- The upright pin on which a cart's front fork steers, 60 degrees each way.
- Heights are from the underside of the fork's top plate, which is 9.5 mm thick and fixed to the pin for good.
- Two ball bearings 6206 (30 x 62 x 16) sit in a housing above, from 28 to 148 mm, with a spacer between their inner rings.
- A 4.8 mm spacer ring stands on the upper inner ring. On it lies a spring lever 7.9 mm thick, which must turn with the pin.
- Lever, spacers and inner rings have to be held down as one stack, under a washer 40 mm across and 6 mm thick.
- A 5 mm cable runs up through the pin's axis.
- Bending at the lower bearing: 120 N m, from wheel load, scrub and side pushes. Torque at the lever: 55 N m.
- 60 pins a year, for dusty indoor floors.

The bearings and the lever are clamped from the top, so the pin steps down from the collar upward. A 30 mm spigot enters the fork plate for welding, and a 38 mm collar above it carries the lower inner ring. The 30 mm seat runs through both bearings and stops 0.5 mm below the lever, so that the M16 nut squeezes the stack and not the pin's own shoulder.

The lever sits on a 24 mm section with two flats, 19 mm apart. At 55 N m the flats' edges see roughly 200 MPa, so I choose S355, which also welds well.

An 8 mm bore takes the cable with a bush at each end. It costs the seat little strength: that keeps a section modulus of 2,640 mm³, and 120 N m gives 45 MPa. But it takes 50 of the M16 thread's 157 mm², so the nut is tightened to 60 N m and no more: some 19 kN, or 175 MPa in the thread.

The pin is turned from bar, bored and threaded; the flats are milled.

The part in CadQuery (millimetres):

```python
"""Kingpin, upright. z = 0 is the floor, 247 mm below the underside of the fork's top plate."""

import cadquery as cq

LEFT, RIGHT = -1, 1
SIDES = (LEFT, RIGHT)
T_PLATE = 4.76
T_CHEEK = 7.94
T_FACE = 9.53
LEAD_IN = 0.5
BOSS_Z = (275, 395)
KING_BEARING = (30, 62, 16)  # 6206-2RS
KING_COLLAR, KING_DRIVE, KING_FLATS, KING_THREAD, KING_BORE = 38, 24, 19, 28, 8
FORK_Z = (146, 247)
FORK_TOP = FORK_Z[1] + T_FACE
LEVER_Z = BOSS_Z[1] + T_PLATE
LEVER_TOP = LEVER_Z + T_CHEEK


def turned(profile):
    """Revolves a closed (radius, z) profile about z."""
    return cq.Workplane("XZ").polyline(profile).close().revolve(360, (0, 0, 0), (0, 1, 0))


def kingpin_profile():
    """(radius, z) from the foot to the tip: spigot, collar, bearing seat, drive for the lever, thread."""
    seat, top, tip = KING_BEARING[0] / 2, LEVER_Z - LEAD_IN, LEVER_TOP + KING_THREAD
    return [(seat - LEAD_IN, FORK_Z[1]), (seat, FORK_Z[1] + LEAD_IN), (seat, FORK_TOP), (KING_COLLAR / 2, FORK_TOP), (KING_COLLAR / 2, BOSS_Z[0]),
            (seat, BOSS_Z[0]), (seat, top - LEAD_IN), (seat - LEAD_IN, top), (KING_DRIVE / 2, top), (KING_DRIVE / 2, LEVER_TOP - LEAD_IN),
            (8, LEVER_TOP - LEAD_IN), (8, tip - 1.5), (6.5, tip)]


profile = kingpin_profile()
pin = turned([(KING_BORE / 2, profile[0][1]), *profile, (KING_BORE / 2, profile[-1][1])])  # bored for the cable

flats = (
    cq.Workplane("XY", origin=(0, 0, LEVER_Z - LEAD_IN))
    .pushPoints([(s * (KING_FLATS / 2 + KING_DRIVE) / 2, 0) for s in SIDES])
    .rect(KING_DRIVE - KING_FLATS / 2, 2 * KING_DRIVE)
    .extrude(T_CHEEK + LEAD_IN)
)

result = pin.cut(flats)
```
